- Role: join a fan's supporting strut to the side of a cradle frame, so that the whole fan can be taken off.
- Strut: 31.75 square aluminium tube, 3 wall, standing square on the middle of this piece. The motor's cable runs inside it and passes on into the frame through a 16 hole.
- Frame face: a steel plate 9.5 thick, 110 wide and over 200 high. It has clearance holes for four M10 bolts, 90 apart in height and 60 across, centred on the strut. The bolts enter from the frame's side and are 25 long.
- Load: a fan of about 7 kg, 320 out from the face, with 60 N of level thrust.
- Weather: full exposure.
- Needed: 60 a year.

The bolts come from behind, so this piece has to be their nut. I make it from 12.7 plate, which gives each M10 a thread 1.27 diameters long in aluminium. Of the 25 mm bolt, 15.5 remains after the frame plate, so the whole thickness is used.

The forces are small. The fan's weight makes 69 N × 0.32 = 22 N m, or 122 N on each upper bolt, and the thrust adds 60 × 0.32/(2 × 0.06) = 160 N on each bolt of one side. Thread length sets the thickness, not bending.

6061-T6 welds to the aluminium strut. The outline is 124 × 94, which leaves 17 from each hole's centre to the edge, fits the frame's face and gives room for a weld round the tube. Corners are rounded by 10. A 16 hole in the middle passes the cable.

Laser cutting makes the outline and holes. The threads are tapped after welding.

The part in CadQuery (millimetres):

```python
"""Strut flange."""

import cadquery as cq

PLATE_13 = 12.7
FAN_BOLTS = (60, 90)
SMALL_HOLE = 16

result = (
    cq.Workplane("XY")
    .box(FAN_BOLTS[1] + 34, FAN_BOLTS[0] + 34, PLATE_13, centered=(True, True, False))
    .edges("|Z")
    .fillet(10)
    .cut(
        cq.Workplane("XY")
        .rarray(FAN_BOLTS[1], FAN_BOLTS[0], 2, 2)
        .circle(10 / 2)
        .extrude(PLATE_13)
    )
    # the motor's cable runs inside the strut
    .cut(cq.Workplane("XY").circle(SMALL_HOLE / 2).extrude(PLATE_13))
)
```
